A 31 kg battery pack slides forward out of its case. After 300 mm something on its cover must catch a fixed cross bar and hold against a 500 N pull. One finger then releases it. On the way back in, it must pass the bar unaided.

Measure from the pack's front wall and from the top of its cover. With the pack home, the bar's rear face is 11.5 behind the front wall. The bar is 19 wide front to back, and its underside is 5.6 above the cover. The lid is 16 above the cover.

The cover offers two tapped M3 holes, 191.5 and 203.5 back on one line, and an opening 35 wide from 342.5 to 360.5 on the same line. Keep within 55 to either side of it. We fit two per product, 4,000 a year, indoors.

Catch, release and return can all come from one leaf spring. It is 301 spring steel, 0.76 thick, laser cut and bent, and left bare because it is stainless.

The leaf is 32 wide and rises at 3.5° over 133 mm. At 107 mm, two prongs, 24 wide and 7 long, point forward and stand 4.0 above it. They meet the bar's rear face after about 300 mm. The pull puts the leaf in tension, so it cannot buckle. It also draws the leaf down, because the prongs bear about 10 above its root and 101 behind it. Friction on the bar must hold them up, with a coefficient of at least 10 / 101 = 0.1.

At 500 N the leaf sees 500 × 4.0 / 3.08 = 650 MPa in bending and 21 MPa in tension. The strip must be a hard temper, and the stop needs a test.

Pressed flat, which takes about 4 N at the prongs, the tips pass 0.9 under the bar. The tail bends down to 3.6 above the cover, so on the way in it ducks under the bar and pulls the leaf after it. The cover's opening gives it room when the leaf is flat.

The part in OpenSCAD (millimetres):

```openscad
/* Latch. A leaf on the cover, whose two prongs meet the cross bar after the pull; pressed flat, it passes. Its tail rides under the bar on the way in.
x = 0 is the line of the cover's holes, y = 0 the leaf's root, 211.5 behind the pack's front wall, and z = 0 the top of the cover; +y points to the rear. */

$fn = 96;
eps = 0.01;

T = 1.21;
CLEAR = 3.4;
LATCH_W = 32;
LATCH_T = 0.76;
LATCH_L = 107;
LATCH_RISE = 3.5;
LATCH_SCREWS = [[0, -8], [0, -20]];
PRONG_W = 24;
PRONG_L = 7;
PRONG_RISE = 35;
LATCH_HEAD = 26;
TAIL_L = 14;
TAIL_FALL = 24;

function along(start, length, angle) = start + length * [cos(angle), sin(angle)];
function heading(a, b) = atan2(b.y - a.y, b.x - a.x);
function normal(angle) = [-sin(angle), cos(angle)];

// One face of the sheet, at distance d to the left of its middle line, which bends at radius r.
function side(points, d, r) =
    let (last = len(points) - 1)
    [
        points[0] + d * normal(heading(points[0], points[1])),
        for (i = [1:1:last - 1])
            let (
                a = heading(points[i - 1], points[i]),
                b = heading(points[i], points[i + 1]),
                turn = b - a,
                radius = sign(turn) * r,
                centre = points[i] + radius / cos(turn / 2) * normal((a + b) / 2),
                steps = max(1, ceil(abs(turn) * $fn / 360))
            )
            for (k = [0:steps])
                centre + (d - radius) * normal(a + turn * k / steps),
        points[last] + d * normal(heading(points[last - 1], points[last]))
    ];

// Sheet bent along a middle line, from start to end on the x axis.
module strip(points, start, end, t = LATCH_T, r = 4 * LATCH_T) {
    lower = side(points, -t / 2, r + t / 2);
    upper = side(points, t / 2, r + t / 2);
    translate([start, 0, 0])
        rotate([90, 0, 90])
            linear_extrude(end - start)
                polygon(concat(lower, [for (i = [len(upper) - 1:-1:0]) upper[i]]));
}

root = [0, LATCH_T / 2];
inner = LATCH_W / 2 + 1.5;
fork = along(root, LATCH_L, LATCH_RISE);
neck = along(root, LATCH_L + 2, LATCH_RISE);
nape = along(root, LATCH_L + LATCH_HEAD - 2, LATCH_RISE);
head = along(root, LATCH_L + LATCH_HEAD, LATCH_RISE);
tail = along(head, TAIL_L, LATCH_RISE - TAIL_FALL);
prong = along(fork, -PRONG_L, LATCH_RISE - PRONG_RISE);

module leaf() {
    strip([[LATCH_SCREWS[1].y - 6, root.y], root, head, tail], -LATCH_W / 2, LATCH_W / 2);
    strip([neck, nape], -inner - eps, inner + eps);
    for (x = [-inner - PRONG_W, inner])
        strip([prong, fork, nape], x, x + PRONG_W);
}

module screws() {
    for (p = LATCH_SCREWS)
        translate(p)
            cylinder(h = 6 * T, d = CLEAR, center = true);
}

difference() {
    leaf();
    screws();
}
```
